Closes the lower end of a sliding sleeve and guides it on a fixed post. Datum: the post's axis at the sleeve's lower end; x right, y to the rear, z up.

- Post: 52 × 28 mm. On its front is a rack 34 mm wide and 3 mm thick, with screw heads 2.2 mm higher.
- Sleeve: 82 mm wide outside, narrowing to 64 mm at the back, from y = −26 to 39. Its front corners are chamfered by 7 mm, and a rib 16 mm wide runs down its back, out to y = 45. M4 threads at (±34.5, −16) and (±27.5, 32). The chamber round the post runs from y = −23 to 17 and is 60 mm wide at the front.
- Rollers: two bearings, 8 × 4 mm, on 3 × 10 mm pins, at x = ±22, z = 4.5, running on the post's front. Together they take 89 N.
- Stops: at the bottom the part lands on a flat base at z = −3.5. After 110 mm of lift it meets screw heads on the post's sides, at x = ±26 to ±30, at z = 9.5.
- A rubber buffer with a 5.3 mm stem sits at (0, 27.7) and catches a 70 N slide.
- 2,000 a year.

One piece has to guide, carry rollers and stop the lift at both ends, so it is moulded in acetal, which runs dry on the post.

A plate 3.5 mm thick follows the sleeve's outline and lands on the base. Its four M4 screws are countersunk from below, because proud heads would land first. A collar rises 9.5 mm into the sleeve, and its top edge meets the stop screws at the end of the lift.

The opening is 52.3 × 28.5 mm at its tightest, 0.15 mm free at each side and 0.25 mm front and rear. The rollers take the load at the front. A notch 35 mm wide, reaching 6 mm in front of the post, lets rack and screw heads pass.

The roller slots are 4.3 mm wide and open at the top. Pin holes are drilled to 2.9 mm after moulding for a press fit. With 45 N on 5.4 mm of supported pin, the plastic sees 45 / (3 × 5.4) = 2.8 MPa. The buffer's stem is squeezed into a 5 mm hole.

The part in CadQuery (millimetres):

```python
"""Bottom guide. The brief's datum lies at (0, -15, 32.5) here."""

import cadquery as cq

BASE_TOP = 29
COLUMN_W = 82
COLUMN_FRONT = -41
COLUMN_BACK = 24
COLUMN_BACK_W = 64
COLUMN_CHAMFER = 7
SLEEVE_Z = 32.5
COLLAR_TOP = 42
RIB_W = 16
RIB_BACK = 30
SLEEVE_PORTS = [(-34.5, -31), (34.5, -31), (-27.5, 17), (27.5, 17)]
POST_W = 52
POST_FRONT = -29
POST_BACK = -1
ROLLER_D = 8
ROLLER_W = 4
ROLLER_X = 22
AXLE_HOLE = 2.9
SIDE_PLAY = 0.15
LOW_ROLLERS = (POST_FRONT - ROLLER_D / 2, 37)
BUFFER_STEM = 5
SLIDE_T = 15
SLIDE_FRONT = 5.2
PLAY = 0.25
RACK_W = 34


def mirrored(half):
    """A whole outline from its right half."""
    return half + [(-x, y) for x, y in half[::-1]]


def pad(w, h, r, x, y, z0, z1, draft):
    """Extrudes a rounded box from z0 to z1; it narrows on its way by the draft."""
    profile = cq.Sketch().rect(w, h).vertices().fillet(r)
    return cq.Workplane("XY", origin=(x, y, z0)).placeSketch(profile).extrude(z1 - z0, taper=draft)


def column():
    w, c = COLUMN_W / 2, COLUMN_CHAMFER
    points = mirrored([
        (w - c, COLUMN_FRONT),
        (w, COLUMN_FRONT + c),
        (COLUMN_BACK_W / 2, COLUMN_BACK),
        (RIB_W / 2, COLUMN_BACK),
        (RIB_W / 2, RIB_BACK),
    ])
    back_corners = (
        cq.selectors.NearestToPointSelector((COLUMN_BACK_W / 2, COLUMN_BACK, 0))
        + cq.selectors.NearestToPointSelector((-COLUMN_BACK_W / 2, COLUMN_BACK, 0))
    )
    front_corners = cq.selectors.BoxSelector(
        (-w - 1, COLUMN_FRONT - 1, -1), (w + 1, COLUMN_FRONT + c + 1, 1)
    )
    rib_corners = cq.selectors.BoxSelector(
        (-RIB_W / 2 - 1, COLUMN_BACK - 1, -1), (RIB_W / 2 + 1, RIB_BACK + 1, 1)
    )
    profile = (
        cq.Sketch()
        .polygon(points + points[:1])
        .vertices(back_corners)
        .fillet(2)
        .reset()
        .vertices(front_corners + rib_corners)
        .fillet(1)
    )
    return (
        cq.Workplane("XY", origin=(0, 0, SLEEVE_Z))
        .placeSketch(profile)
        .extrude(BASE_TOP - SLEEVE_Z, taper=3)
    )


POST_Y, POST_D = (POST_FRONT + POST_BACK) / 2, POST_BACK - POST_FRONT
SLIDE_Y = SLIDE_FRONT + SLIDE_T / 2

guide = column().union(pad(POST_W + 5.4, POST_D + 5.4, 1, 0, POST_Y, SLEEVE_Z, COLLAR_TOP, 1))
for side in (-1, 1):
    guide = guide.union(pad(10.4, 9, 0.5, side * 22.7, LOW_ROLLERS[0] - 0.2, SLEEVE_Z, COLLAR_TOP, 1))
guide = guide.cut(
    pad(POST_W + 2 * SIDE_PLAY, POST_D + 2 * PLAY, 0.6, 0, POST_Y, COLLAR_TOP, BASE_TOP, -0.5)
)

# roller slots, which widen upward, and the holes for the axles
for side in (-1, 1):
    guide = guide.cut(
        pad(ROLLER_W + 0.3, 12, 0.5, side * ROLLER_X, LOW_ROLLERS[0] + 1, SLEEVE_Z, COLLAR_TOP, -0.5)
    )
guide = guide.cut(
    cq.Workplane("YZ", origin=(0, *LOW_ROLLERS))
    .circle(AXLE_HOLE / 2)
    .extrude(ROLLER_X + 9, both=True)
)

guide = guide.cut(
    cq.Workplane("XY", origin=(0, SLIDE_Y, BASE_TOP))
    .circle(BUFFER_STEM / 2)
    .extrude(SLEEVE_Z - BASE_TOP)
)
guide = guide.cut(pad(RACK_W + 1, 12, 1, 0, POST_FRONT, COLLAR_TOP, BASE_TOP, -3))

# countersinks for ISO 10642 screws, from below
underside = cq.Plane(origin=(0, 0, BASE_TOP), xDir=(1, 0, 0), normal=(0, 0, -1))
guide = (
    guide.copyWorkplane(cq.Workplane(underside))
    .pushPoints([(x, -y) for x, y in SLEEVE_PORTS])
    .cskHole(4.5, 2 * 1.12 * 4, 90)
)

result = guide
```
